In a robot's elbow, the toothed ring of a strain wave gear must stand true to the output bearing, so that both can be put together before they enter the housing. Datum: z = 0 is the bearing's face.
- Bearing: outer ring Ø68, bored Ø51; the inner ring turns and must not be touched
- Housing: bore Ø68, shoulder at z = 3; above it, room of Ø53.5
- Eight M3 screws pass from bearing to housing on Ø60, first at 22.5°; a 3 mm pin at 0° on the same circle is held here
- Toothed ring: Ø50, front face at z = 11.5, eight M3 screws on Ø44, first at 0°
- A Ø36 cup flexes and turns inside
- 28 N m peak, 45 N m when the brake slips
- 2,000 a year

True running matters most, so bearing side and gear seat should be turned about one axis. I turn the piece from 6061-T6 tube, which wastes little metal round a large bore.

A 3 mm flange of Ø67.98 fills the space between bearing and shoulder. It centres in the housing's bore, and the bearing's own screws clamp it, so it needs none of its own. The pin is pressed into a hole of 2.98 mm.

Above the flange a body of Ø52.4 carries the toothed ring at z = 11.5. A rim 2 mm high and 1.2 mm thick centres it at Ø50. Eight M3 threads, 6.5 mm deep, hold it down.

The Ø37.5 bore leaves 0.75 mm round the cup. Underneath, a relief 0.5 mm deep reaches out to Ø52, past the Ø51 race, so the turning inner ring runs free.

CAD program (CadQuery, mm):

```python
"""Medium gear case."""

import cadquery as cq

LEAD_IN = 0.4
TIGHT = 0.02
CLEAR = {2.5: 2.9, 3: 3.4, 4: 4.5, 5: 5.5, 6: 6.6}
CASE_FLANGE, CASE_RIM, CASE_RELIEF, CASE_ROOM, CASE_DOWEL = 3, (1.2, 2), 0.5, 0.75, (3, 8)  # the rim's wall and height; across, long
TAP_DEPTH = 6.5

screw = 3
screws = 8  # in the output bearing's outer ring
gear_screws = 8  # in the circular spline, as its maker drills it, and in the output flange
cross_d = 68  # crossed roller bearing
race_d = 51
outer_circle = 60
spline_d = 50  # strain wave gear
spline_w = 6.5
spline_circle = 44
cup_d = 36
cup_l = 23.5
cup_sink = 5.5  # its boss lies this deep in the bearing's inner ring

case_length = cup_l - cup_sink - spline_w

(wall, rim), r, seat_r = CASE_RIM, (cross_d - TIGHT) / 2, spline_d / 2
bore_r, relief_r, top = cup_d / 2 + CASE_ROOM, race_d / 2 + CASE_RELIEF, case_length + rim
rim_r = seat_r + wall
rim_fillet, rim_chamfer = 0.4, 0.3

# The half section (r, z)
piece = (
    cq.Workplane("XZ")
    .moveTo(bore_r + LEAD_IN, CASE_RELIEF)
    .lineTo(relief_r, CASE_RELIEF)
    .lineTo(relief_r + CASE_RELIEF, 0)
    .lineTo(r, 0)
    .lineTo(r, CASE_FLANGE - LEAD_IN)
    .lineTo(r - LEAD_IN, CASE_FLANGE)
    .lineTo(rim_r + rim_fillet, CASE_FLANGE)
    .tangentArcPoint((rim_r, CASE_FLANGE + rim_fillet), relative=False)
    .lineTo(rim_r, top - rim_chamfer)
    .lineTo(rim_r - rim_chamfer, top)
    .lineTo(seat_r + rim_chamfer, top)
    .lineTo(seat_r, top - rim_chamfer)
    .lineTo(seat_r, case_length)
    .lineTo(bore_r, case_length)
    .lineTo(bore_r, CASE_RELIEF + LEAD_IN)
    .close()
    .revolve(360, (0, 0), (0, 1))
)

case_taps = (
    cq.Workplane("XY", origin=(0, 0, case_length))
    .polarArray(spline_circle / 2, 0, 360, gear_screws)
    .circle(screw / 2)
    .extrude(-TAP_DEPTH)
)
ring_screws = (
    cq.Workplane("XY")
    .polarArray(outer_circle / 2, 180 / screws, 360, screws)
    .circle(CLEAR[screw] / 2)
    .extrude(CASE_FLANGE)
)
case_dowel = (
    cq.Workplane("XY")
    .center(outer_circle / 2, 0)
    .circle((CASE_DOWEL[0] - TIGHT) / 2)
    .extrude(CASE_FLANGE)
)

result = piece.cut(case_taps).cut(ring_screws).cut(case_dowel)
```
